Design the leg of a welded router bed. Heights are from the floor.

- It stands on a steel plate whose top is at 22 mm and carries a side beam, 200 mm wide with corners rounded to 12 mm, whose underside is at 540 mm.
- Horizontal ties meet its sides between 150 and 230 mm.
- Inside its foot is a levelling stud, 17 mm outboard of the leg's axis. A lock nut, 30 mm across flats, lies at 42 to 52 mm, and the stud's own 13 mm hexagon at 70 to 82 mm. A fitter must reach both with open spanners from the side that faces the machine's rear.
- Loads: 5.5 kN down, and 1.2 kN along the bed when the gantry starts or brakes hardest. Stiffness matters more than strength.
- Indoors, dusty.
- Six to a machine, 900 a year.

Stiffness at little weight calls for a wide, thin-walled tube. A 200 x 200 x 5 section matches the beam's width, so the walls stand under the beam's sides. As a cantilever it gives 1200 x 518³/(3 x 210,000 x 2.47e7) = 0.011 mm in bending under the push along the bed. So short a leg also gives in shear, 1200 x 518/(81,000 x 1900) = 0.004 mm, and the window adds up to 0.002 mm, so it is about 0.017 mm in all.

It is S235, sawn square to 518 mm, the distance from plate to beam, and welded at both ends. Under the beam's rounded corners the leg's two side walls stop short of it, by 2 mm at their inner faces and 12 mm at their outer ones, and the weld fills that groove.

The spanners need an opening. A window 140 wide and 80 high is milled in the rear wall only, from 35 to 115 mm above the floor. It spans both hexagons, with width for a spanner to swing, and ends 35 mm below the ties. There are 30 mm of wall left on each side and 13 mm below. Its corners have a 12 mm radius, which suits a milling cutter and avoids sharp notches. About 3100 mm² of section remain at the window, so 5.5 kN gives about 2 MPa.

CAD program (CadQuery, mm):

```python
"""Leg. The origin is its middle, 281 mm above the floor; x points to the machine's rear, z up."""

import cadquery as cq


class Tube:
    def __init__(self, wide, high, wall):
        self.wide = wide
        self.high = high
        self.wall = wall

    @property
    def radius(self):
        return 2 * self.wall


TABLE_TOP = 715
TABLE_THICK = 25
FRAME_TOP = TABLE_TOP - TABLE_THICK
WALL = 6  # of the tubes that are tapped M6
MAIN_TUBE = Tube(200, 150, WALL)
LEG_TUBE = Tube(200, 200, 5)
FRAME_UNDER = FRAME_TOP - MAIN_TUBE.high
FOOT_PLATE = (220, 255, 12)
FOOT_Z = 10
LEG_WINDOW, LEG_WINDOW_Z = (140, 80, 12), 75  # in the rear of each leg, for the spanners on stud and lock nut


def hollow_section(tube, length):
    """A length of rectangular tube about its middle."""
    outside = cq.Workplane("XY").box(tube.wide, tube.high, length).edges("|Z").fillet(tube.radius)
    inside = (
        cq.Workplane("XY")
        .box(tube.wide - 2 * tube.wall, tube.high - 2 * tube.wall, length)
        .edges("|Z")
        .fillet(tube.radius - tube.wall)
    )
    return outside.cut(inside)


LEG_MID_Z = (FRAME_UNDER + FOOT_Z + FOOT_PLATE[2]) / 2

width, height, radius = LEG_WINDOW
window = (
    cq.Workplane("YZ", origin=(LEG_TUBE.wide / 2, 0, LEG_WINDOW_Z - LEG_MID_Z))
    .rect(width, height)
    .extrude(-LEG_TUBE.wall)
    .edges("|X")
    .fillet(radius)
)

result = hollow_section(LEG_TUBE, FRAME_UNDER - FOOT_Z - FOOT_PLATE[2]).cut(window)
```
